Inside a resin-cast 10 kV coil, the mould's bars leave vertical air ducts. The outer half of the winding has to be wound over those bars, and this part is the bed that carries it.

The coil is oblong: two half circles centred 70 mm each side of its middle, joined by straights. Radii are from those centres, heights from mid-height.
- Outer faces of the bars: radius 229, with gaps of 18 to 26 mm between bars.
- At the middle of the rear one bar is left out for the copper strip. Two pads of glass mesh, each 22 wide and built up to the bars' outer faces, stand there with a 16 mm slit between them.
- Copper layers above: heights −410 to 410, wound under tension, starting no farther out than 235.
- The copper strip, 8 wide, comes through from inside at the middle of the rear, at heights ±23 and ±402.
- Finished casting: 910 high.

Resin must soak through under vacuum. Later the bars are drawn out, and the thin wall left beside each duct must not crack. 900 a year.

Two jobs fall together here: bridging the gaps while the copper is wound, and reinforcing the duct's wall afterwards. Plies of open glass mesh do both, because the resin passes through them and they stay in the wall as its reinforcement.

I wind them tight over the bars from radius 229 to 233. That 4 mm spans the gaps, 26 mm at most, and becomes the resin wall between duct and copper, with glass through its whole thickness.

The mesh is 870 high. It stands out 25 mm beyond the copper at both ends, so the end turns lie fully on it, and stops 20 mm short of the casting's ends, where resin closes over it.

At the rear four windows, 16 mm square, let the strip through at heights ±23 and ±402. They leave 4 mm on each side of the 8 mm strip.

The model, in build123d:

```python
"""Outer duct mesh. Wound tight over duct bars and pads, it is the bed of the outer layers. Each section's strip comes up through a window."""

from build123d import *

COIL_R = 250
COIL_ARC_Y = 70
HV_BORE_R, HV_COVER, HV_BUILD = 192, 4, 13  # bore, resin over the winding, and the winding on each side of the ducts
HV_PACKS = [(r, r + HV_BUILD) for r in (HV_BORE_R + HV_COVER, COIL_R - HV_COVER - HV_BUILD)]
HV_SECTION_H, HV_SECTION_GAP, HV_TAP_GAP, HV_CROSSOVER = 188, 19, 30, 8
HV_FLOORS = [HV_TAP_GAP / 2 + k * (HV_SECTION_H + HV_SECTION_GAP) for k in range(2)]
MESH_H = 870
CROSSING_W = 16
HV_DUCT_WALLS = (HV_PACKS[0][1] + HV_COVER, HV_PACKS[1][0] - HV_COVER)


def oblong(radius):
    with BuildSketch() as outline:
        SlotCenterToCenter(2 * COIL_ARC_Y, 2 * radius, rotation=90)
    return outline.sketch


def oblong_ring(inner, outer):
    with BuildSketch() as ring:
        add(oblong(outer))
        add(oblong(inner), mode=Mode.SUBTRACT)
    return ring.sketch


UPPER_HALF, LOWER_HALF = HALVES = [Location(), Rot(0, 180, 0)]
SECTIONS = [Pos(0, 0, z + HV_SECTION_H / 2) * Rot(0, turn, 0) for z, turn in zip(HV_FLOORS, (180, 0))]
INTERLEAVES = [half * section for half in HALVES for section in SECTIONS]


def glass_wrap(inner, outer, height=MESH_H):
    with BuildPart() as wrap:
        extrude(oblong_ring(inner, outer), height / 2, both=True)
    return wrap.part


with BuildPart() as mesh:
    add(glass_wrap(HV_DUCT_WALLS[1], HV_PACKS[1][0]))
    with Locations([section * Pos(0, COIL_ARC_Y + HV_DUCT_WALLS[1], HV_SECTION_H / 2 - HV_CROSSOVER) for section in INTERLEAVES]):
        Box(CROSSING_W, CROSSING_W, CROSSING_W, mode=Mode.SUBTRACT)

result = mesh.part
```
